To steer straight, a rover must know each wheel's angle to one degree. Design the disc that an optical fork reads inside each motor.

- Drive: a 10-tooth pinion of module 0.4 on the motor's shaft, which turns 48 times per wheel turn. Its teeth span z = 11.4 to 14.6.
- Pin: fixed, 2 mm, 8.44 mm from the pinion's centre, including 0.04 mm of spread. The bosses at its ends stand at z = 11.2 and 14.3.
- Fork: infrared, with a 1.8 mm gap centred on z = 13.5. Its beams cross 4.2 mm from the pin's centre. The gap's floor is 7.4 mm from that centre.

The electronics count both edges of every opening. The load is only the disc's own friction, at up to 8200 motor rpm. Two a year.

The pin's distance gives 2 × 8.40 / 0.4 − 10 = 32 teeth. The disc then turns 48 × 10 / 32 = 15 times per wheel turn. One degree needs 360 edges, so 360 / 15 / 2 = 12 windows. That holds while the motor drives one way. At each reversal the backlash of the gears between motor and wheel, about 5 degrees at the wheel, and their play on the pins, about one more, are counted though the wheel stands still, so the control program must leave out those first edges. Each is a degree, so their number must be counted on each motor, with the wheel held and the motor driven gently to and fro.

They lie on the 8.4 mm circle that the beams cross. That circle has 2.2 mm for each window and its land, so I drill 1.1 mm holes: light and dark are about equal. Drilling in a jig keeps the spacing.

The disc is 1.2 mm thick, 0.3 mm clear on each side in the fork. A 4 mm hub, 1.5 mm long, fills the space down to the lower boss and limits the float to 0.2 mm each way, so the disc can't touch the fork. Its 13.6 mm tip circle clears the gap's floor by 0.6 mm.

Black acetal blocks the beam and slides on the pin in a 2.05 mm bore. The blank is turned, then hobbed.

CAD program (FreeCAD, mm):

```python
"""Encoder disc. It lies on z = 0 with its hub up; in the motor it is turned over, and its flat face lies at z = 14.1."""

import math
import FreeCAD as App
import Part
from FreeCAD import Vector

FIRST_STAGE = (11.4, 13.6)
ENCODER_DISC = (12.9, 14.1)
ENCODER_HUB_D = 4
ENCODER_WINDOWS, WINDOW_CIRCLE, WINDOW_D = 12, 8.4, 1.1
GEAR_BORE = 2.05
BACKLASH = 0.14
ENCODER = (32, 0.4)


def polar(radius, degrees):
    return Vector(radius * math.cos(math.radians(degrees)), radius * math.sin(math.radians(degrees)), 0)


def rounds(points, d, span):
    """Round bosses or holes."""
    return [Part.makeCylinder(d / 2, span[1] - span[0], p + Vector(0, 0, span[0])) for p in points]


def teeth(gear, span):
    """Involute teeth, 20 degrees, the first on +x."""
    count, module = gear
    pitch, angle = count * module / 2, math.radians(20)
    base, tip, root = pitch * math.cos(angle), pitch + module, pitch - 1.25 * module

    def half(r):
        roll = math.acos(min(base / r, 1))
        return math.degrees((math.pi / 2 - BACKLASH) / count + math.tan(angle) - angle - math.tan(roll) + roll)

    start = max(base, root + 0.1)
    flank = [(r, half(r)) for r in (start, (start + tip) / 2, tip)]
    waist = flank[0][1]
    outline = []
    for turn in (360 * k / count for k in range(count)):
        rise, fall = ([polar(r, turn + side * a) for r, a in [(root, waist), *flank]] for side in (-1, 1))
        outline += [
            Part.LineSegment(rise[0], rise[1]).toShape(),
            Part.Arc(rise[1], rise[2], rise[3]).toShape(),
            Part.LineSegment(rise[3], fall[3]).toShape(),
            Part.Arc(fall[3], fall[2], fall[1]).toShape(),
            Part.LineSegment(fall[1], fall[0]).toShape(),
            Part.LineSegment(fall[0], polar(root, turn + 360 / count - waist)).toShape(),
        ]
    face = Part.Face(Part.Wire(outline))
    face.translate(Vector(0, 0, span[0]))
    return face.extrude(Vector(0, 0, span[1] - span[0]))


def encoder_windows():
    return [polar(WINDOW_CIRCLE / 2, 360 * k / ENCODER_WINDOWS) for k in range(ENCODER_WINDOWS)]


t, high = ENCODER_DISC[1] - ENCODER_DISC[0], ENCODER_DISC[1] - FIRST_STAGE[0]
part = teeth(ENCODER, (0, t))
part = part.fuse(rounds([Vector(0, 0, 0)], ENCODER_HUB_D, (t, high))).removeSplitter()
part = part.cut(rounds(encoder_windows(), WINDOW_D, (0, t)))
part = part.cut(rounds([Vector(0, 0, 0)], GEAR_BORE, (0, high)))

result = part.removeSplitter()
Part.show(result)
```
